This cover closes one face of a screw jack's housing and carries the thrust of its turning nut. Depths run inwards from the housing's mounting face.

- Housing: M90x2 thread to 14.5 mm deep, a 90.5 mm relief to 18.5, then an 87 H7 bore to 24.5. One side set screw locks the cover.
- Bearing cup, 75 x 15.5 mm, pressed in with its back at 14.5 deep. The bearing's cage needs 4 mm more.
- Nut end, 40 mm across, turning at 50 rpm and ending 1.5 deep. A 40 x 3 O-ring seals round it.
- Guide bush, 36.05 x 26 mm, pressed in from inside. The 30 mm screw slides through and must not drag it out.
- Thrust: 25 kN outwards. A 57 mm rod eye stops against the outer end.
- Turned by hand tool to set bearing play.
- Only what passes a 75 mm opening may stand proud, by up to 35 mm.
- Dusty workshop. 1,500 a year.

Bearing, seal and bush must share one axis, so the cover is turned from C45 bar with pilot, thread and seats in one chucking, then blackened against rust.

An 86.93 mm pilot centres it in the 87 bore; the thread only carries load. With 13 mm engaged, 25 kN spreads to 25,000 / (π x 88 x 13) = 7 MPa. The rim sits 0.5 mm below the face, which leaves room to adjust for bearing tolerances.

The cup seat is 74.965 mm, for a press fit. Behind it a 67 mm recess, 4.5 deep, clears the cage. The O-ring groove is 45.2 mm across, so the 3 mm cord is squeezed to 2.6, or 13%. A second groove, 48 mm across, lies just outside it.

The bush seat ends at a 2 mm lip bored 31 mm, which holds the bush when the screw moves out. The collar is 66 mm across and 30 long, with two 5 mm holes for a pin spanner.

The part in CadQuery (millimetres):

```python
"""Cover. z = 0 at the housing's face; the collar points to +Z."""

import cadquery as cq

WHEEL_SHOULDER = 18
TAPER_D = 75
TAPER_W = 20
CUP_W = 15.5
CUP_SEAT = TAPER_D - 0.035
HUB_END = WHEEL_SHOULDER + TAPER_W
NOSE_D = 40
DEPTH = 105
COVER_D = 90
COVER_CHAMFER = 1
COVER_THREAD_END = -17.5
COVER_SUNK = 0.5  # below the mounting face, for the tolerances of the bearings
PILOT_BORE = 87
PILOT_PLAY = 0.07
COLLAR_D, COLLAR_L, COLLAR_BORE = 66, 30, 31
SEAT_AT = HUB_END - DEPTH / 2  # floor of the cup's seat
COVER_L = CUP_W - SEAT_AT
CAGE_D, CAGE_AT = 67, SEAT_AT + 4.5  # the load bearing's cage needs 4
NOSE_BORE, GLAND_D, GROOVE_W, GLAND_AT = NOSE_D + 0.2, 45.2, 4, CAGE_AT + 1.5  # the O-ring is squeezed by 13%
GALLERY_D, GALLERY_AT = 48, GLAND_AT + GROOVE_W + 1.5  # a ring of grease round the screw at the nut's mouth
SPANNER_D, SPANNER_PCD, SPANNER_L = 5, 48, 6  # holes for a pin spanner
BUSH_D = 36
BUSH_L = 26
BUSH_AT = GALLERY_AT + GROOVE_W + 1
BREAK = 0.5  # broken edges


def section(*points):
    """The half section of a turned shape, from points (diameter, z)."""
    return cq.Workplane("XZ").polyline([(d / 2, z) for d, z in points]).close()


pilot, c = PILOT_BORE - PILOT_PLAY, COVER_CHAMFER
cover = section(
    (0, -COVER_L), (pilot - 2 * c, -COVER_L), (pilot, c - COVER_L), (pilot, COVER_THREAD_END), (COVER_D, COVER_THREAD_END + c),
    (COVER_D, -COVER_SUNK - c), (COVER_D - 2 * c, -COVER_SUNK), (COLLAR_D, -COVER_SUNK), (COLLAR_D, COLLAR_L), (0, COLLAR_L),
).revolve(360, (0, 0), (0, 1))

for d, floor in ((CUP_SEAT, SEAT_AT), (CAGE_D, CAGE_AT), (NOSE_BORE, BUSH_AT), (BUSH_D, BUSH_AT + BUSH_L), (COLLAR_BORE, COLLAR_L)):
    cover = cover.cut(cq.Workplane("XY", origin=(0, 0, -COVER_L)).circle(d / 2).extrude(COVER_L + floor))
for d, z in ((GLAND_D, GLAND_AT), (GALLERY_D, GALLERY_AT)):
    cover = cover.cut(cq.Workplane("XY", origin=(0, 0, z)).circle(d / 2).extrude(GROOVE_W))

corners = (COLLAR_D, COLLAR_L), (TAPER_D, -COVER_L), (NOSE_D, CAGE_AT), (BUSH_D, BUSH_AT)
cover = (
    cover.edges("%CIRCLE")
    .filter(lambda e: (round(2 * e.radius()), round(e.Center().z, 1)) in corners)
    .chamfer(BREAK)
)

cover = (
    cover.copyWorkplane(cq.Workplane("XY", origin=(0, 0, COLLAR_L)))
    .polarArray(SPANNER_PCD / 2, 90, 360, 2)
    .hole(SPANNER_D, SPANNER_L)
)

result = cover
```
